We need the pin on which a spring-loaded latch turns, at the corner of a folding platform.

From front to back it meets the latch, 2 mm sheet with an 8.3 mm hole and 0.06 mm of paint on each face; a spacer, 14 mm across and 7.5 mm long with a 6.2 mm bore; and a 2.5 mm steel plate with a 6.2 mm hole, countersunk to 9 mm at 90° on its back. The latch must swing freely and stay on. The spacer must be held tight to the plate.

A rail slides past 0.5 mm behind the plate, so nothing may stand out there. When someone pushes the platform lengthwise, the latch pulls sideways on the pin with 1,750 N. Wet plaster and grit get in. Yearly need: 40,000.

The latch has to be loose and the spacer tight, so the pin needs a step. An 8 mm shoulder, 2.3 mm long, carries the latch. It leaves 0.3 mm along the pin, of which paint takes 0.12. The shoulder's end presses the spacer onto the plate, and an 11 mm head keeps the latch on.

A 6 mm tail runs through spacer and plate, and is riveted into the countersink, flush with the back. A nut would foul the rail.

The latch pulls about 8.7 mm in front of the plate, a moment of 15 Nm. The spacer's rim, 7 mm from the axis, turns that into a pull of about 2.2 kN in the tail, or 76 MPa; a bare 6 mm pin would have to take it all in bending.

Cold heading suits this stepped shape and number. I choose soft C10C steel so that the tail can be upset, with zinc against rust.

The part in FreeCAD (millimetres):

```python
"""Latch rivet. Its shoulder clamps the spacer to the plate. Its tail is riveted flush, so that the end rail slides past."""

import FreeCAD as App
import Part
from FreeCAD import Vector

PLATE_T = 2.5
LATCH_T = 2
LATCH_PLAY = 0.3
SPACER_L = 7.5
PIN = dict(head=11, shoulder=8, length=LATCH_T + LATCH_PLAY, tail=6, upset=9)
PIN_HEAD_H = 2


def shoulder_rivet(size):
    """Head and shoulder of a shoulder rivet, which stands on z = 0."""
    head = Part.makeCylinder(size["head"] / 2, PIN_HEAD_H, Vector(0, 0, size["length"]))
    top = max(head.Edges, key=lambda e: e.CenterOfMass.z)
    head = head.makeFillet(1, [top])
    bottom = min(head.Edges, key=lambda e: e.CenterOfMass.z)
    head = head.makeFillet(0.3, [bottom])
    shoulder = Part.makeCylinder(size["shoulder"] / 2, size["length"])
    return head.fuse(shoulder)


tail, upset, end = PIN["tail"] / 2, PIN["upset"] / 2, -SPACER_L - PLATE_T

upset_h = upset - tail
riveted_tail = Part.makeCylinder(tail, -end - upset_h, Vector(0, 0, end + upset_h)).fuse(
    Part.makeCone(upset, tail, upset_h, Vector(0, 0, end))
)

result = shoulder_rivet(PIN).fuse(riveted_tail).removeSplitter()
Part.show(result)
```
